- Function: hold a wire head scratcher on the centre line of a massage robot's moving ring.
- Datum: ring axis and the joint face on top.
- Above: a flat ring, 142 mm outside, 122 mm inside and 3 mm thick. Six spring clips, 15 mm wide, hold the joint; they open for 6 mm in all and reach 8 mm inward.
- Scratcher: an aluminium handle 9.5 mm in diameter. It passes up through the joint face, and its lower end hangs 37 mm below that face.
- The handle's height must be adjustable, and its grip must not depend on a tight printed fit.
- Loads: 0.3 kg in use; a 60 N upward knock along the handle.
- Annual need: one.

A rim that matches the ring above, 3 mm thick, fills the clips' mouth. Three spokes, 26 mm wide, carry a 58 mm hub. A 60 N knock puts 20 N on each spoke; over 32 mm that is 640 N·mm on a 39 mm³ section, or 16 MPa.

Printed bores vary, so the handle is clamped. A sleeve 12 mm long has a 9.6 mm bore and a 1.2 mm slit between two ears. An M3 screw and lock nut draw the ears together; a window in the hub frees them to move. It lies between two spokes. The hub thickens by 1.6 mm toward the sleeve.

PETG is printed solid on the flat top, sleeve upward. Three lugs also hang 11 mm below the rim.

The model, in build123d:

```python
"""Scratcher mount. Its flat top lies under the platform ring."""

from build123d import *

M3_CLEAR = 3.4
LEAD_IN = 0.4
RING_D, RING_BORE, RING_T = 142, 122, 3
LUG_W = 34
LUG_T = 5.5
LUG_OUT = 71.5
MOUNT_LUG_H = 11
HUB_D = 58
SPOKE_W, SPOKE_ROOT = 26, 6
HUB_SWELL, SWELL_D = 1.6, 36  # the hub thickens toward the sleeve
SLEEVE_D, SLEEVE_L, SLEEVE_PLAY = 13, 12, 0.1
GRIP_W, GRIP_OUT, GRIP_SLIT, GRIP_Y, GRIP_DROP = 11, 14, 1.2, 9.3, 7  # the pinch clamp's two ears behind the sleeve
GRIP_ROOT, GRIP_HEAD_SUNK, GRIP_NUT_SUNK = 3, 1, 3
HANDLE_D = 9.5
UP = (Align.CENTER, Align.CENTER, Align.MIN)
DOWN = (Align.CENTER, Align.CENTER, Align.MAX)


def grip_place():
    """In the slit of the mount's sleeve, z along the pinch screw."""
    return Pos(0, GRIP_Y, -RING_T - GRIP_DROP) * Rot(0, 90, 0)


with BuildPart() as mount:
    with BuildSketch() as wheel:
        Circle(RING_D / 2)
        with BuildSketch(mode=Mode.SUBTRACT) as windows:
            Circle(RING_BORE / 2)
            Circle(HUB_D / 2, mode=Mode.SUBTRACT)
            with PolarLocations(RING_D / 4, 3, start_angle=-90):
                Rectangle(RING_D / 2, SPOKE_W, mode=Mode.SUBTRACT)
            fillet(windows.vertices().filter_by(lambda v: abs(v.Y) > 1), SPOKE_ROOT)
    extrude(amount=-RING_T)
    with BuildSketch():
        with PolarLocations(LUG_OUT - LUG_T / 2, 3, start_angle=-90):
            RectangleRounded(LUG_T, LUG_W, 0.6)
    extrude(amount=-(RING_T + MOUNT_LUG_H))
    with Locations((0, 0, -RING_T)):
        Cone(SWELL_D / 2, HUB_D / 2 - 1, HUB_SWELL, align=DOWN)
    # the sleeve is a pinch clamp: a window in the hub frees its two ears
    with BuildSketch():
        with Locations((0, GRIP_ROOT)):
            RectangleRounded(GRIP_W + 2 * GRIP_SLIT, GRIP_OUT - GRIP_ROOT + GRIP_SLIT, 1, align=(Align.CENTER, Align.MIN))
    extrude(amount=-(RING_T + HUB_SWELL), mode=Mode.SUBTRACT)
    with BuildSketch():
        Circle(SLEEVE_D / 2)
        with Locations((0, GRIP_ROOT)):
            RectangleRounded(GRIP_W, GRIP_OUT - GRIP_ROOT, 0.4, align=(Align.CENTER, Align.MIN))
        Rectangle(GRIP_SLIT, 2 * GRIP_OUT, align=(Align.CENTER, Align.MIN), mode=Mode.SUBTRACT)
    extrude(amount=-(RING_T + SLEEVE_L))
    bore = (HANDLE_D + SLEEVE_PLAY) / 2
    Hole(bore)
    with Locations((0, 0, -RING_T - SLEEVE_L)):
        Cone(bore + LEAD_IN, bore, LEAD_IN, align=UP, mode=Mode.SUBTRACT)
    with Locations(grip_place()):
        Cylinder(M3_CLEAR / 2, GRIP_W, mode=Mode.SUBTRACT)
        with Locations((0, 0, GRIP_W / 2)):
            Cylinder(3.1, GRIP_HEAD_SUNK, align=DOWN, mode=Mode.SUBTRACT)
    with BuildSketch(Plane(grip_place()).offset(-GRIP_W / 2)):
        RegularPolygon(2.85, 6, major_radius=False)
    extrude(amount=GRIP_NUT_SUNK, mode=Mode.SUBTRACT)

result = mount.part
```
